We need a knob for the M6 thumbscrews that lock clamps on a laboratory stand. Students tighten it with finger and thumb to 1 N·m, and sometimes to 1.5 N·m. It must not slip on its screw or work loose over years of lessons.

Take the knob's underside as datum. There the screw has a shoulder 7.5 mm across. Above it stands the screw's end, diamond-knurled, 5.5 mm in diameter and 11.5 mm long. The knob stays on the screw for good.

Clamps are often set 51.5 mm apart, one above the other, so a second knob can turn at that distance; fingers must still get between the two. Knobs are wiped with water, detergent and 70% ethanol, at 5 to 60 °C. Each stand has six, which makes 120,000 a year.

Ethanol settles the material: PP doesn't craze in it, even where the plastic is stressed round the knurl. The knob is injection moulded straight onto the screw, so nothing has to be fitted or glued.

Two wings span 30 mm. Finger and thumb press about 10 mm from the axis, so at 1 N·m each pushes with about 1000 / 20 = 50 N, and two knobs 51.5 mm apart still leave about 21 mm between their turning circles.

The knurl passes on 1.5 N·m at 1500 / 2.75 / (π × 5.5 × 11.5) ≈ 2.7 MPa of shear in the plastic. A boss about 9.5 mm across surrounds it.

The knob is 11 mm thick and 14 mm high in the middle, falling to 6 mm and 10 mm at the ends. Solid, it would sink as it cooled, so each wing is cored from below, leaving 1.8 mm side walls. The sides lean 4°, which also lets it leave the mould. A 2 mm hole opens above the screw's end.

The part in CadQuery (millimetres):

```python
"""Wing knob."""

import cadquery as cq

knurl_d = 5.5
wing_depth = 11.5
wing_l, wing_t, wing_end_t, wing_h, wing_end_h, wing_lean, wing_wall, wing_hole = 30, 11, 6, 14, 10, 4, 1.8, 2
wing_boss_d = 9.5


def knurled_end(depth):
    """What a knob is moulded over, up from the knob's face."""
    return cq.Workplane("XY").circle(knurl_d / 2).extrude(depth)


def wing(inset):
    """The wing knob's block with its arched crown, less inset all round."""
    x, end, mid = wing_l / 2 - inset, wing_end_t / 2 - inset, wing_t / 2 - inset
    block = (
        cq.Workplane("XY")
        .moveTo(x, -end)
        .lineTo(x, end)
        .threePointArc((0, mid), (-x, end))
        .lineTo(-x, -end)
        .threePointArc((0, -mid), (x, -end))
        .close()
        .extrude(wing_h + 1 - 2 * inset, taper=wing_lean)
    )
    drop = 1.5 * inset
    crown = (
        cq.Workplane("XZ")
        .moveTo(-wing_l / 2, wing_end_h - drop)
        .threePointArc((0, wing_h - drop), (wing_l / 2, wing_end_h - drop))
        .lineTo(wing_l / 2, 2 * wing_h)
        .lineTo(-wing_l / 2, 2 * wing_h)
        .close()
        .extrude(wing_t, both=True)
    )
    return block.cut(crown)


boss = cq.Solid.makeCone(wing_boss_d / 2 - 0.25, wing_boss_d / 2 + 0.25, wing_h)
pockets = wing(wing_wall).cut(cq.Workplane(obj=boss))

hole = cq.Solid.makeCone(
    wing_hole / 2 - 0.1, wing_hole / 2, wing_h - wing_depth + 0.1, pnt=cq.Vector(0, 0, wing_depth)
)

result = (
    wing(0)
    .edges("not <Z")
    .fillet(0.8)
    .cut(pockets)
    .cut(knurled_end(wing_depth))
    .cut(cq.Workplane(obj=hole))
)
```
